In the gear train of a hand-cranked wool carder, one gear passes the drive from a 29-tooth acetal gear to a 56-tooth acetal wheel, whose axes lie 58 mm and 85 mm from its own, on opposite sides; all teeth are module 2 at 25°. It runs on a fixed steel stud 11.85 mm in diameter, between the stud's flange and a cover 10.4 mm away, and the wheel's teeth occupy 0.4 to 9.9 mm from that flange. A jam puts 236 N on its teeth at either side; the train turns slowly, by hand, in room air with some wool dust, and 400 are made a year.

The two centre distances leave only one tooth count: 2 × 58/2 − 29 = 29, and 85 − 56 confirms it. What remains is the material, the width and the fits.

Both neighbours are acetal, so this gear is nylon PA6, since unlike plastics wear better together than a plastic on itself. It is a plain disc, turned and hobbed, without a hub. At 10 mm wide it covers the wheel's teeth and keeps 0.4 mm of end play.

In a jam the roots see about 236/(9.5 × 2 × 0.4) = 31 MPa, about 70% of the 45 MPa or so at which PA6 yields once it has taken up moisture from room air. The two tooth loads add up on the stud to 472 N, or 472/(11.85 × 10) = 4 MPa.

The bore is 12, a running clearance of 0.15. Each tooth is cut 0.2 thinner than half the pitch, which leaves room for nylon to swell in damp air.

The model, in CadQuery:

```python
"""Front idler."""

from math import acos, cos, degrees, radians, sin, tan
import cadquery as cq

MODULE = 2
PRESSURE_ANGLE = 25
BACKLASH = 0.2
IDLER_TEETH = 29
IDLER_W = 10
IDLER_BORE = 12


def gear_outline(teeth):
    """Involute teeth, the first of them on +X."""
    pitch = MODULE * teeth / 2
    base, root, tip = pitch * cos(radians(PRESSURE_ANGLE)), pitch - 1.25 * MODULE, pitch + MODULE
    involute = lambda r: degrees(tan(acos(base / r)) - acos(base / r))
    half = lambda r: 90 / teeth - degrees(BACKLASH / 2 / pitch) + involute(pitch) - involute(max(r, base))
    at = lambda r, angle: (r * cos(radians(angle)), r * sin(radians(angle)))
    foot, middle = root + 0.3 * MODULE, 180 / teeth
    radii = [foot, (foot + pitch) / 2, pitch, (pitch + tip) / 2, tip]

    outline = cq.Workplane("XY").moveTo(*at(foot, -half(foot)))
    for i in range(teeth):
        turn = 2 * middle * i
        rising = [at(r, turn - half(r)) for r in radii]
        falling = [at(r, turn + half(r)) for r in reversed(radii)]
        next_foot = at(foot, turn + 2 * middle - half(foot))
        outline = (
            outline.spline(rising[1:], includeCurrent=True)
            .threePointArc(at(tip, turn), falling[0])
            .spline(falling[1:], includeCurrent=True)
            .threePointArc(at(root, turn + middle), next_foot)
        )
    return outline.close()


idler = (
    gear_outline(IDLER_TEETH)
    .extrude(IDLER_W)
    .faces(">Z")
    .workplane(origin=(0, 0, 0))
    .hole(IDLER_BORE)
)

result = idler
```
